A plastic mudguard has to be held over a tyre from the inboard side only. Measure x outward from the frame plate's outer face, z up from the wheel's axis and y along the vehicle.

- Foot plate, 3 mm thick: x = 0 to 3, y = ±28, z = 53 to 103.
- Top plate, 3 mm thick, on the mudguard: x = 69 to 119, y = ±28, z = 228 to 231.
- Each plate has two M5 screws on its middle line, y = 0, which need room for nut and key.
- Tyre: 200 mm radius, x = 44 to 144.
- Mudguard: reaches x = 156.

Somebody will lean on the guard's outer edge; allow 150 N downward. Road splash and chlorine mist reach the part. Yearly need: 80.

One 8 mm steel rod, bent four times, makes both arms and the bar that joins them. Two separate arms would have to be aligned at welding.

The arms stand 44 mm apart between centres, which leaves 36 mm clear for the M5 screws and keeps both arms on the 56 mm plates. They rise at x = 7, flat against the foot plate and 33 mm from the tyre, then run out at z = 235, flat on the top plate. The cross bar at x = 125 passes just beyond that plate.

150 N at the guard's edge acts 149 mm from the arms: 22 N m. Two 8 mm rods have 100 mm³ together, so they see 222 MPa, which S355 bears. All bends have a 16 mm centreline radius, so one bending die does them all.

The part in build123d (millimetres):

```python
"""Mudguard stay."""

from build123d import *

SIDES = (1, -1)
MUDGUARD_PAD = 228
STAY_D, STAY_R, STAY_GAP, STAY_REACH, STAY_FOOT_Z = 8, 16, 44, 125, 78
STAY_PLATE = (50, 56)
STAY_PLATE_T = 3
STAY_OUT, STAY_TOP = STAY_PLATE_T + STAY_D / 2, MUDGUARD_PAD + STAY_PLATE_T + STAY_D / 2
STAY_HALF = [(STAY_OUT, STAY_FOOT_Z - STAY_PLATE[0] / 2), (STAY_OUT, STAY_TOP), (STAY_REACH, STAY_TOP)]
STAY_PATH = [(x, s * STAY_GAP / 2, z) for s in SIDES for x, z in STAY_HALF[::s]]


def bent_rod(corners, d, r):
    with BuildLine() as path:
        FilletPolyline(*corners, radius=r)
    with BuildSketch(Plane(corners[0], z_dir=Vector(corners[1]) - Vector(corners[0]))) as section:
        Circle(d / 2)
    sweep(section.sketch, path=path.wire())


with BuildPart() as stay:
    bent_rod(STAY_PATH, STAY_D, STAY_R)

result = stay.part
```
